Two energy chains meet on the side of a lifting beam, and one part must hold both ends; 20 are needed a year. From a point on the beam's outer face at mid height: threads M5 are at x = 32 and 87, z = -85 mm, and at x = 62, z = 40. A hanging chain, 28 x 50 mm, rises with its front side at x = 0, centred 36 mm out from the face, and needs guiding there. It bends forward over the top and ends level, its 32 mm end piece lying from x = 51 at z = 140 with two M4 screws 32 mm apart across it. A second chain, 75 mm high and lying on its side on the beam's top, starts at x = 157 against the plane of the beam's face, with two M4 screws at x = 173, z = 102.5 ± 16. Each chain pulls with some 50 N. Fixed rails pass 67 mm out from the face.

The three jobs lie in three directions, and one folded sheet can face them all. I use S235 of 4 mm, which gives M4 a full diameter of thread, so the chains' screws need no nuts in a place that is hard to reach.

The back lies flat on the beam under three M5 screws. Its rear edge is folded out by 61 mm as a flange. That covers the hanging chain's full 50 mm width, keeps it from swinging forward, and still passes the fixed rails with 6 mm.

Above, a tongue 32 mm wide is folded out as a shelf at z = 140, as long as the chain's end piece. The flange stops at z = 99, so the chain can bend forward over it. The back also runs on forward as a 50 mm high ear, to x = 189, for the lying chain.

Laser-cut, folded, tapped and zinc-plated.

The part in build123d (millimetres):

```python
"""Chain hanger. Its flange guides the hanging chain, which ends on its shelf; its ear takes the lying chain. The origin is in its corner, on the beam's face."""

from collections import namedtuple
from build123d import *

FRONT, REAR, FAR, NEAR, UP, DOWN = (Vector(v) for v in ((1, 0, 0), (-1, 0, 0), (0, 1, 0), (0, -1, 0), (0, 0, 1), (0, 0, -1)))
SIDES = (-1, 1)
Tube = namedtuple("Tube", "w h wall")
CLEAR = {3: 3.4, 4: 4.5, 5: 5.5, 6: 6.6, 8: 9, 10: 11, 12: 13.5, 16: 16.5}
POST = Tube(100, 100, 5)
REAR_X = -990
LOWER_DUCT = Tube(50, 50, 2)
DUCT_Y = -819
DUCT_X = REAR_X + POST.w / 2
BEAM_Y = 783
BEAM_TOP = 2560
BEAM_H = 130
BEAM_Z = BEAM_TOP - BEAM_H / 2
SQUARE_40 = Tube(40, 40, 3)
UNDER_Z = BEAM_TOP - BEAM_H - SQUARE_40.h / 2
LOOP_R = 140
LINK_T = 28
END_L, HANGER_T = 32, 4
END_HOLE = END_L / 2
LYING_H = 75
LYING_ENDS = (-425, 720)
HANGING_W, HANGING_X = 50, DUCT_X + LOWER_DUCT.w + LINK_T / 2 + LOOP_R
HANGER_X, HANGER_TOP = (HANGING_X + LOOP_R + LINK_T / 2, -470), BEAM_TOP + LYING_H
KNEE_R = 55
KNEE_RUN = 10
KNEE_X, KNEE_Z = HANGING_X + LOOP_R + KNEE_R, HANGER_TOP + LINK_T / 2 - KNEE_R
MOVING_END_X = KNEE_X + KNEE_RUN
HANGER_SCREWS = [(-550, UNDER_Z), (-495, UNDER_Z), (-520, 2535)]


def facing(point, way=UP, x=None):
    """A place whose z axis points along way."""
    return Plane(origin=point, x_dir=x, z_dir=way).location


def block(x0, x1, y0, y1, z0, z1, mode=Mode.ADD):
    with Locations(((x0 + x1) / 2, (y0 + y1) / 2, (z0 + z1) / 2)):
        Box(abs(x1 - x0), abs(y1 - y0), abs(z1 - z0), mode=mode)


def boss(d, way, length, *points, mode=Mode.ADD):
    with Locations(*[facing(p, way) for p in points]):
        Cylinder(d / 2, length, align=(Align.CENTER, Align.CENTER, Align.MIN), mode=mode)


def drill(d, way, depth, *points):
    boss(d, way, depth, *points, mode=Mode.SUBTRACT)


def across(way, start=0):
    """The sketch plane square to an axis, with z upward in it where it can be."""
    return Plane(origin=way * start, x_dir=FAR if way.X else FRONT, z_dir=NEAR if way.Y else way)


def folded(way, start, end, t, r, *corners):
    """Sheet with square bends of inside radius r. Its one face follows the corners, the metal lies to their left."""
    points = [Vector(c) for c in corners]
    runs = [(b - a).normalized() for a, b in zip(points, points[1:])]
    lefts = [Vector(-v.Y, v.X) * t for v in runs]
    other = [points[0] + lefts[0], *(p + a + b for p, a, b in zip(points[1:], lefts, lefts[1:])), points[-1] + lefts[-1]]
    with BuildSketch(across(way, start)) as profile:
        Polygon(*points, *other[::-1], align=None)
        for p, q, a, b in zip(points[1:], other[1:], runs, runs[1:]):
            outside, inside = (p, q) if a.cross(b).Z > 0 else (q, p)
            fillet(profile.vertices().sort_by_distance(inside)[0], r)
            fillet(profile.vertices().sort_by_distance(outside)[0], r + t)
    extrude(profile.sketch, end - start, dir=way)


LYING_SCREW_Z = BEAM_TOP + LYING_H / 2

reach, shelf, ear, ear_z = DUCT_Y + BEAM_Y, MOVING_END_X - HANGER_X[0], LYING_ENDS[0] + END_L - HANGER_X[0], LYING_SCREW_Z - BEAM_Z
edge, top = reach - HANGING_W / 2, HANGER_TOP - BEAM_Z
with BuildPart() as part:
    folded(UP, UNDER_Z - 15 - BEAM_Z, KNEE_Z - BEAM_Z, HANGER_T, HANGER_T, (HANGER_X[1] - HANGER_X[0], 0), (0, 0), (0, edge))
    folded(FRONT, shelf, shelf + END_L, HANGER_T, HANGER_T, (0, ear_z), (0, top), (edge, top))
    block(shelf, ear, -HANGER_T, 0, ear_z - HANGING_W / 2, ear_z + HANGING_W / 2)
    drill(CLEAR[5], NEAR, HANGER_T, *[(x - HANGER_X[0], 0, z - BEAM_Z) for x, z in HANGER_SCREWS])
    drill(4, NEAR, HANGER_T, *[(ear - END_HOLE, 0, ear_z + s * END_HOLE) for s in SIDES])
    drill(4, DOWN, HANGER_T, *[(shelf + END_HOLE, reach + s * END_HOLE, top) for s in SIDES])

result = part.part
```
